Inside the belt loops of a tracked robot, 1.4 kg battery packs need a shield from mud and knocks that lets water out; with four to a robot, that makes 1,000 a year. Taking x outward from the side plate, y from the cradle's middle and z from mid-height, a pack fills x=7.7 to 69.7, y=36 to 163, z=±56; a contact block, held to the side plate by two M4 screws, ends at y=35.5, with ears at x=71.2 that reach y=46 between z=40.5 and 56.5, above and below; an end frame at y=163.5 to 171.5 has its face at x=70, with M3 threads at y=167.5, z=0 and ±28; belt rails begin at z=58. The cleats of a flipper's belt, from x=83.5 outward, hide whatever lies beyond y=165, though between two of them all is open to y=171; yet cover and pack must leave sideways.

The cover has to escape from behind the flipper's belt, so it slides before it lifts. It is a channel of 1.2 mm 5052-H32, laser-cut and bent twice, with its flanges 0.5 mm off the pack.

It starts at y=43, under the block's ears, which hold that end down. At the frame the middle screw has a round hole and locates it; the outer two stand in slots that are open at the edge. A key reaches them between two cleats, with the belt turned to suit. With the middle screw out and the others slack, the cover slides 7.5 mm to the block. Its edge is then at y=164, clear of the screw heads and of the belt. The ears still lap it by 10.5 mm, so it doesn't lift off alone: with the block's two screws undone, covers, packs and block leave together. A 31 mm hole gives a finger its hold.

The flanges are cut away beside the frame, and each has two 42 mm drain slots. The bends have a 1.2 mm inside radius, which this soft alloy takes.

The model, in build123d:

```python
"""Battery cover. x runs from the robot's middle, with the side plate's outer face at x=126; y and z run from the cradle's middle. The middle screw locates it. With that one out and the outer two slack, it slides 7.5 toward the block by its finger hole, clear of their heads and of the flipper's belt;
with the block's two screws undone, covers, packs and block then pull out sideways together."""

from typing import NamedTuple
from build123d import *

HULL_X = 123
SIDE_T = 3
SIDE_X = HULL_X + SIDE_T
PACK_X = 133.7
CRADLE_X, CRADLE_H, COVER_T, COVER_IN, FRAME_Y, FRAME_T = 196, 113, 1.2, 43, 163.5, 8
COVER_OUT = FRAME_Y + FRAME_T
THREADS = {2: (0.4, 2.4, 3.8, 3.5, 1.5), 2.5: (0.45, 2.9, 4.5, 4.7, 2), 3: (0.5, 3.4, 5.5, 5.7, 2.5), 4: (0.7, 4.5, 7, 7.6, 3), 5: (0.8, 5.5, 8.5, 9.5, 4),
           6: (1, 6.6, 10, 10.5, 5), 8: (1.25, 9, 13, 14, 6), 2.9: (1.3, 3.4, 5.5, 5.5, 2.5)}
CAP = "ISO4762"
BUTTON = "ISO7380"
SUNK = "ISO10642"
CUT = Mode.SUBTRACT
HERE = Location()
WAYS = {"+X": (1, 0, 0), "-X": (-1, 0, 0), "+Y": (0, 1, 0), "-Y": (0, -1, 0), "+Z": (0, 0, 1), "-Z": (0, 0, -1)}


def grid(us, vs):
    return [(u, v) for u in us for v in vs]


def row(pitch, count, middle=0):
    return [middle + pitch * (k - (count - 1) / 2) for k in range(count)]


def facing(way, level, at=(0, 0)):
    """A place whose z points along way. at is (y, z), (x, z) or (x, y) on the plane across that axis."""
    origin = {"X": (level, *at), "Y": (at[0], level, at[1]), "Z": (*at, level)}[way[1]]
    return Location(Plane(origin, x_dir=(0, 1, 0) if way[1] == "X" else (1, 0, 0), z_dir=WAYS[way]))


def seats(way, level, points):
    return [facing(way, level, at) for at in points]


def outline(*corners):
    """A sketch through corners (u, v) or (u, v, radius)."""
    with BuildSketch() as sketch:
        with BuildLine():
            Polyline(*[c[:2] for c in corners], close=True)
        make_face()
        for u, v, radius in (c for c in corners if len(c) > 2):
            fillet(sketch.vertices().sort_by_distance((u, v, 0))[0], radius)
    return sketch.sketch


def panel(u0, u1, v0, v1, radius=0):
    return outline(*[(u, v, radius) if radius else (u, v) for u, v in ((u0, v0), (u1, v0), (u1, v1), (u0, v1))])


def rounds(diameter, *centres):
    with BuildSketch() as sketch:
        with Locations(*(centres or [(0, 0)])):
            Circle(diameter / 2)
    return sketch.sketch


def slot(length, width, centre=(0, 0), angle=0):
    with BuildSketch() as sketch:
        with Locations(centre):
            SlotOverall(length, width, rotation=angle)
    return sketch.sketch


def prism(sketch, axis, start, end, mode=Mode.ADD, taper=0):
    """Extrudes a sketch along an axis, from one level to another."""
    place = facing("-Y" if axis == "Y" else "+" + axis, start)
    way = Vector(WAYS[("+" if end > start else "-") + axis])
    faces = [face if face.normal_at().dot(way) > 0 else -face for face in sketch.moved(place).faces()]
    return extrude(faces, abs(end - start), dir=way, taper=taper, mode=mode)


def disc(diameter, axis, start, end, *centres, mode=Mode.ADD):
    return prism(rounds(diameter, *centres), axis, start, end, mode)


def turned(*profile, at=(HERE,), mode=Mode.ADD, edge=0.3):
    """Revolves a profile of (diameter, z) or (diameter, z, radius); square outside corners get a lead-in of edge."""
    points = [Vector(p[0] / 2, p[1]) for p in profile]
    sense = sum(a.cross(b).Z for a, b in zip(points, points[1:] + points[:1]))
    corners = []
    for k, here in enumerate(points):
        back, on = points[k - 1] - here, points[(k + 1) % len(points)] - here
        square = abs(back.dot(on)) < 1e-6 and on.cross(back).Z * sense > 0 and min(back.length, on.length) > 3 * edge
        if edge and square and here.X and len(profile[k]) == 2 and mode == Mode.ADD:
            corners += [tuple(here + leg.normalized() * edge)[:2] for leg in (back, on)]
        else:
            corners.append((here.X, here.Y, *profile[k][2:]))
    solid = revolve(outline(*corners).moved(Location(Plane.XZ)).faces(), Axis.Z, mode=Mode.PRIVATE).solid()
    add([solid.moved(place) for place in at], mode=mode)


class Screws(NamedTuple):
    """A set of like screws. Each seat is where a head bears; grip is what the screw passes before its thread bites."""
    kind: str
    d: float
    length: float
    grip: float
    seats: list

    def seen_from(self, place):
        return self._replace(seats=[place.inverse() * seat for seat in self.seats])

    def on(self, *places):
        return self._replace(seats=[place * seat for place in places for seat in self.seats])


def clearance(screws, sink=0):
    """Clearance holes, countersunk for such heads, or counterbored by sink."""
    hole, head = THREADS[screws.d][1], 2.24 * screws.d
    if screws.kind == SUNK:
        top = [(0, 0), (head, 0), (hole, (hole - head) / 2)]
    elif sink:
        head = THREADS[screws.d][2 if screws.kind == CAP else 3] + 0.5
        top = [(0, sink), (head, sink), (head, 0), (hole, 0)]
    else:
        top = [(0, 0), (hole, 0)]
    turned(*top, (hole, -screws.grip), (0, -screws.grip), at=screws.seats, mode=CUT)


COVER_SCREWS = Screws(BUTTON, 3, 6, COVER_T, seats("+X", CRADLE_X + COVER_T, grid([FRAME_Y + FRAME_T / 2], row(28, 3))))

half, t = CRADLE_H / 2, COVER_T
section = outline((SIDE_X + 4, half), (CRADLE_X, half, t), (CRADLE_X, -half, t), (SIDE_X + 4, -half),
                  (SIDE_X + 4, -half - t), (CRADLE_X + t, -half - t, 2 * t), (CRADLE_X + t, half + t, 2 * t), (SIDE_X + 4, half + t))
with BuildPart() as cover:
    prism(section, "Y", COVER_IN, COVER_OUT)
    prism(panel(SIDE_X, CRADLE_X + 2 * t, FRAME_Y - 0.5, COVER_OUT), "Z", half - t - 2, half + t, CUT)
    prism(panel(SIDE_X, CRADLE_X + 2 * t, FRAME_Y - 0.5, COVER_OUT), "Z", -half - t, t + 2 - half, CUT)
    disc(31, "X", CRADLE_X, CRADLE_X + t, (COVER_OUT - 29.5, 0), mode=CUT)
    for y in row(54, 2, (COVER_IN + FRAME_Y) / 2):  # drains under and over the pack
        prism(panel(PACK_X + 10, CRADLE_X - 18, y - 21, y + 21, 6), "Z", -half - t, half + t, CUT)
    clearance(COVER_SCREWS._replace(seats=COVER_SCREWS.seats[1:2]))
    for seat in COVER_SCREWS.seats[::2]:
        prism(slot(FRAME_T + 3.4, 3.4, (COVER_OUT, seat.position.Z)), "X", CRADLE_X, CRADLE_X + t, CUT)

result = cover.part
```
